Two parallel guide rods, 12 mm across and 40 mm apart, carry the needle carriage of a marking machine. At each end they lie 3 mm deep in round seats under a block 66 mm wide, and one M6 screw comes up through each rod, with a head 10 mm across. Each rod has a flat 1.5 mm deep on its underside, from 6 mm inside the screw's axis to the rod's end, 11 mm outside it. Design the piece under the rods that spreads the screws' force, seats both rods firmly and stops them from turning. The carriage weighs 1.1 kg, and the needle pushes it upward with up to 56 N. Two per machine make 600 a year.

One bar across both rods does all three jobs. It is milled from 6061, 66 mm long and 17 mm wide, which covers the whole length of the flats.

Two slots, 12.2 mm wide, take the rods with 0.1 mm each side. Their floors bear on the flats, so tightening the screws also turns each rod to its right place. Under each rod a 2.5 mm web lies between screw head and flat. It is only squeezed there, so it can be thin.

The slots' depth matters most. From flat to block the rods stand 7.5 mm high, and the slots are 7.2 mm deep, so the bar, 9.7 mm high in all, stops 0.3 mm short of the block above. If it touched, the screws would clamp bar to block and leave the rods loose. Outline, slots and holes are cut from one side, then the back is faced.

The part in build123d (millimetres):

```python
"""Rod cap. Its slots bear on the flats of both X rods, clock them, and press them into their seats. Origin: on its underside, between its screws."""

import math
from build123d import *

UP = (0, 0, 1)
CLEAR = {3: 3.4, 4: 4.5, 5: 5.5, 6: 6.6, 8: 9.0}
DRILL_POINT = 140
LEAD_IN = 0.5
BEAM_L = 388
END_BLOCK = (16, 66, 33)
ROD_D = 12
ROD_SEAT = 3
ROD_FLAT = 1.5
ROD_FLAT_IN = 6
X_ROD_Y, X_ROD_L = 20, 394
X_ROD_SPAN = BEAM_L - END_BLOCK[0]
ROD_CAP_W, ROD_CAP_WEB, ROD_CAP_GAP, ROD_CAP_SLOT = (X_ROD_L - X_ROD_SPAN) / 2 + ROD_FLAT_IN, 2.5, 0.3, ROD_D + 0.2
ROD_CAP_H = ROD_CAP_WEB + ROD_D - ROD_FLAT - ROD_SEAT - ROD_CAP_GAP
ON_BASE = (Align.CENTER, Align.CENTER, Align.MIN)


def facing(point, way, x=None):
    """A place whose z axis points the given way."""
    return Location(Plane(point, x or ((0, 1, 0) if abs(way[0]) > 0.9 else UP if way[0] else (1, 0, 0)), way))


def slab(x, y, z, mode=Mode.ADD):
    with Locations((sum(x) / 2, sum(y) / 2, sum(z) / 2)):
        Box(abs(x[1] - x[0]), abs(y[1] - y[0]), abs(z[1] - z[0]), mode=mode)


def both(size):
    return (-size / 2, size / 2)


def pin(points, way, d, length, mode=Mode.ADD):
    with Locations(*[facing(p, way) for p in points]):
        Cylinder(d / 2, length, align=ON_BASE, mode=mode)


def drill(points, way, d, depth, blind=False, lead=0):
    """Holes from the points; a blind one ends in the drill's point, and lead is the chamfer at the mouth."""
    pin(points, way, d, depth, Mode.SUBTRACT)
    if blind:
        with Locations(*[facing(p, way) * Pos(0, 0, depth) for p in points]):
            Cone(d / 2, 0, d / 2 / math.tan(math.radians(DRILL_POINT / 2)), align=ON_BASE, mode=Mode.SUBTRACT)
    if lead:
        lead_in(points, way, d, lead)


def lead_in(points, way, d, lead=LEAD_IN):
    with Locations(*[facing(p, way) for p in points]):
        Cone(d / 2 + lead, d / 2, lead, align=ON_BASE, mode=Mode.SUBTRACT)


x = (-ROD_FLAT_IN, ROD_CAP_W - ROD_FLAT_IN)
with BuildPart() as cap:
    slab(x, both(END_BLOCK[1]), (0, ROD_CAP_H))
    for y in (-X_ROD_Y, X_ROD_Y):
        slab(x, [y + v for v in both(ROD_CAP_SLOT)], (ROD_CAP_WEB, ROD_CAP_H), Mode.SUBTRACT)
        drill([(0, y, 0)], UP, CLEAR[6], ROD_CAP_WEB)

result = cap.part
```
